A robot's right upper eyelid has to sweep 50° down over an eyeball of 26 diameter, thousands of times a day, inside a face skin whose hollow has a radius of 14.8 about the eye's centre. The skin's slit runs from 6 above that centre to 4.8 below. A fixed 3 mm pin lies on the sideways axis through the eye's centre and ends 17 short of it on the nose's side, and the lid may ride on it in a slot 6.4 wide whose middle is 22.7 toward the nose. The slot's wall on the eye's side is 3 thick and rounded to a radius of 3.5 about the pin. A link 1 thick with a 1.2 mm pin, which always rises backward at 32° to an equal horn on its servo, drives it at a radius of 8, 83° above the line of sight when the lid is open, with up to 0.18 N m; build 100 a year.

There is only 1.8 between eyeball and skin. The lid is a spherical shell with an inner radius of 13.55 and an outer one of 14.5, which leaves 0.55 to the eye and 0.3 to the skin. A wall of 0.95 that must look smooth calls for resin printing.

The shell covers 27° to 88° above the line of sight when open, so after 50° its edge stands 23° below, 5.3 under the eye's centre and past the slit's lowest point, and the eye is shut.

An arm beside the eye passes over the slot's wall, 0.5 clear of it, and joins the shell to the lever of a hub, 6.4 in diameter and 6 long, with 0.2 of play on each side in its slot. The hub is reamed to 3.03 after printing, since it is the lid's only bearing. The lever stands on the same hub and is forked, with a slot of 1.4 for the link, so the link pulls in the hub's middle and doesn't tilt the lid. At peak torque the link carries 0.18 / 0.008 = 22.5 N at half stroke, where it is square to the lever, and 22.5 / cos 25° = 24.8 N at both ends.

The part in OpenSCAD (millimetres):

```openscad
// Right eyelid.

$fn = 96;

RUN = 0.03;
LANE = 0.7;
LINK_PIN = 1.2;
BOND_PLAY = 0.05;
EYE_X = 32;
EYE_R = 13;
LID_GAP = 0.5;
LID_LANE = 9.3;
HORN_R = 8;
EYE_PIN = 3;

function polar(r, angle) = [r * cos(angle), r * sin(angle)];

LID_BACK = 25;  // the open lid's lever stands half its stroke behind the position square to the link
LID_RISE = 32;  // the lid servos lie up and behind the eyes
LID_LEVER = polar(1, 90 + LID_RISE - LID_BACK);  // (y, z)
LID_R = EYE_R + LID_GAP;
LID_EDGE = 27;  // the open lid's edge stands so many degrees above the line of sight

// A (y, z) outline, extruded along x from a to b.
module pad(a, b) {
    translate([a, 0, 0])
        rotate([90, 0, 90])
            linear_extrude(b - a)
                children();
}

// A ball with its poles on the x axis.
module ball(r) {
    rotate([0, 90, 0])
        sphere(r, $fn = 192);
}

// The part of the lid's ball between two angles above the line of sight.
module lid_sector(a, b) {
    intersection() {
        ball(LID_R + 1);
        pad(-13.6, 12.5)
            polygon([[0, 0], polar(30, 180 - b), polar(30, 180 - a)]);
    }
}

module left_eyelid() {
    x = LID_LANE - EYE_X;
    tip = LID_LEVER * HORN_R;

    difference() {
        union() {
            difference() {
                union() {
                    lid_sector(LID_EDGE, 88);
                    pad(x + 1, -9)
                        polygon([polar(4.2, 98), polar(7.5, 98), polar(7.5, 130), polar(4.2, 130)]);
                }
                ball(LID_R + 0.05);
                pad(-20, 0)
                    circle(d = 7.6);
            }
            pad(x - 3, x + 3)
                circle(d = 6.4);
            // A round end, and its tangents to the corners.
            pad(x - 3, x + 3)
                hull() {
                    translate(tip)
                        circle(2.2);
                    polygon([[-3, 0], [2.8, 0.8], tip]);
                }
        }
        translate([x - LANE, -8, 4.5])
            cube([2 * LANE, 14, 7.5]);
        pad(x - 4, x + 20)
            circle(d = EYE_PIN + RUN);
        pad(x - 4, x + 4)
            translate(tip)
                circle(d = LINK_PIN + BOND_PLAY);
    }
}

mirror([1, 0, 0])
    left_eyelid();
```
